On each side of a robot's shoulder, one such plate ties a reducer's standing output to the turret's cheek and carries the drive motor. Take the cheek's outer face as datum: the cheek has a 400 mm bore and twelve M16 threads on a 470 mm circle. The reducer's face lies 34 mm inside, is 340 mm across and has twenty M16 threads on a 300 mm circle. A 10 mm dowel stands 10 mm out of each of these two faces, on the same side of the axis: the cheek's 216 mm from it, midway between two threads, and the reducer's 115 mm from it, in line with a thread. The motor, on the same axis outside, has a 114.3 mm spigot and four M12 screws on a 200 mm circle. The reaction peaks at 22,000 N m. The two reducers of a robot are also joined through the arm between them, so they must be free to find a common line before the bolts are tightened. Grease has to reach the reducer from outside. The need is 1,200 a year.

Both bolt circles work by friction. At 22,000 N m each carrier screw holds 22,000 / 0.15 / 20 = 7.3 kN and each cheek screw 22,000 / 0.235 / 12 = 7.8 kN, modest for a tightened M16 of class 12.9.

The reducer is located closely, in a 340 mm seat 6 mm deep. The spigot in the cheek is 399.7 mm, and its 0.3 mm of play lets the reducers line up. In a round 10 mm hole for the cheek's dowel, the plate could pivot about the dowel but couldn't shift toward it or away from it. So the dowel enters a slot 10.02 mm wide and 12 mm long that points at the axis, like the one for the reducer's dowel.

The flange is 524 mm across and 26 mm thick, with partly sunk screw heads. The motor's face stands 36 mm outside the cheek, which leaves at least 28 mm of metal behind it and room for the carrier screws' heads. A 7 mm hole from an M10 port leads grease through to the reducer.

Cut from solid, the blank would weigh about 116 kg for a piece of some 65 kg. At 1,200 a year a sand casting in ductile iron, machined from both sides, saves most of that cutting.

CAD program (CadQuery, mm):

```python
"""Shoulder plate. z runs outward along the shoulder's axis from the robot's middle; the cheek's outer face is at z = 264."""

import math
import cadquery as cq

STOCK = 4  # left on cast faces for machining
LEAD = 1  # lead-in chamfer of seats and spigots
DOWEL_D, DOWEL_LENGTH = 10, 20
DOWEL_SLOT = (DOWEL_D + 0.02, DOWEL_D + 2)  # wide (F7) and long
PITCH = {3: 0.5, 4: 0.7, 5: 0.8, 6: 1, 8: 1.25, 10: 1.5, 12: 1.75, 16: 2, 20: 2.5}
CLEARANCE = {3: 3.4, 4: 4.5, 5: 5.5, 6: 6.6, 8: 9, 10: 11, 12: 13.5, 16: 17.5, 20: 22}
COUNTERBORE = {5: 10, 6: 11, 8: 15, 10: 18, 12: 20, 16: 26, 20: 33}


def polar(radius, angle):
    return radius * math.cos(math.radians(angle)), radius * math.sin(math.radians(angle))


def circle_of(count, diameter):
    """A bolt circle that straddles the x axis."""
    return [polar(diameter / 2, (k + 0.5) * 360 / count) for k in range(count)]


def tapped(z, points, size, depth):
    """Tapped holes that enter the face at z, with their drilled ends."""
    r = round(size - PITCH[size], 2) / 2
    drilled = depth + 3 * PITCH[size]
    hole = (
        cq.Workplane("XZ")
        .polyline([(0, -drilled - r * math.tan(math.radians(20))), (r, -drilled), (r, -depth),
                   (size / 2, -depth), (size / 2, 0), (0, 0)])
        .close()
        .revolve(360, (0, 0, 0), (0, 1, 0))
        .val()
    )
    return cq.Workplane("XY", origin=(0, 0, z)).pushPoints(points).eachpoint(lambda loc: hole.moved(loc), True)


def dowel_slot(x, z):
    """A slot for a dowel, open at z, that points at the joint's pilot."""
    wide, long = DOWEL_SLOT
    return cq.Workplane("XY", origin=(x, 0, z)).slot2D(long, wide).extrude(DOWEL_LENGTH / 2 + 0.5)


MOTOR_SPIGOT = 114.3
CARRIER_D, CARRIER_HEIGHT = 340, 58
CHEEK_OUT = 264
CHEEK_BORE = 400
HUB_FACE = 172
CARRIER_FACE = HUB_FACE + CARRIER_HEIGHT
PLATE_R, PLATE_PARTING, PLATE_FACE, PLATE_DISC_R, MOTOR_FACE = 262, 272, 290, 195, 300
PLATE_PORT = (-99, 0)  # grease in
CHEEK_PLAY = 0.3  # with the slot for the cheek's dowel, lets the two reducers find their line before the bolts are tightened

spigot_r = (CHEEK_BORE - CHEEK_PLAY) / 2
spigot_end = CARRIER_FACE - 6
carrier_r = CARRIER_D / 2
motor_r = MOTOR_SPIGOT / 2

# drafts of the cast walls, where the machined faces meet them
disc_r = PLATE_DISC_R - 3 + 7 * STOCK / (MOTOR_FACE + STOCK - PLATE_FACE)
rim_r = PLATE_R - 0.5 * (PLATE_PARTING - CHEEK_OUT) / (PLATE_PARTING - CHEEK_OUT + STOCK)
recess_r = 102 - 14 * STOCK / (PLATE_PARTING - CARRIER_FACE + STOCK)

plate = (
    cq.Workplane("XZ")
    .polyline([
        (motor_r + LEAD, MOTOR_FACE), (disc_r, MOTOR_FACE),
        (PLATE_DISC_R + 4, PLATE_FACE), (PLATE_R - 1, PLATE_FACE),
        (PLATE_R, PLATE_PARTING), (rim_r, CHEEK_OUT),
        (spigot_r, CHEEK_OUT), (spigot_r, spigot_end + LEAD), (spigot_r - LEAD, spigot_end),
        (carrier_r + LEAD, spigot_end), (carrier_r, spigot_end + LEAD), (carrier_r, CARRIER_FACE),
        (recess_r, CARRIER_FACE), (88, PLATE_PARTING),
        (motor_r, PLATE_PARTING), (motor_r, MOTOR_FACE - LEAD),
    ])
    .close()
    .revolve(360, (0, 0, 0), (0, 1, 0))
)
plate = plate.edges("%CIRCLE").filter(lambda e: abs(e.Center().z - PLATE_FACE) < 0.01).fillet(6)
plate = plate.edges("%CIRCLE").filter(lambda e: abs(e.radius() - 88) < 0.01).fillet(10)

# motor screws
plate = plate.cut(tapped(MOTOR_FACE, circle_of(4, 200), 12, 17))

# carrier screws and dowel
plate = (
    plate.copyWorkplane(cq.Workplane("XY", origin=(0, 0, MOTOR_FACE)))
    .pushPoints([polar(150, 18 * k) for k in range(20)])
    .cboreHole(CLEARANCE[16], COUNTERBORE[16], 20)
    .cut(dowel_slot(115, CARRIER_FACE))
)

# cheek screws and dowel
plate = (
    plate.copyWorkplane(cq.Workplane("XY", origin=(0, 0, PLATE_FACE)))
    .pushPoints(circle_of(12, 470))
    .cboreHole(CLEARANCE[16], COUNTERBORE[16], 12)
    .cut(dowel_slot(216, CHEEK_OUT))
)

plate = plate.cut(tapped(PLATE_FACE, [polar(238, 30 * k + a) for k in range(12) for a in (-5, 5)], 8, 14))

# grease port
plate = (
    plate.cut(tapped(MOTOR_FACE, [PLATE_PORT], 10, 12))
    .copyWorkplane(cq.Workplane("XY", origin=(0, 0, MOTOR_FACE)))
    .pushPoints([PLATE_PORT])
    .hole(7)
)

result = plate
```
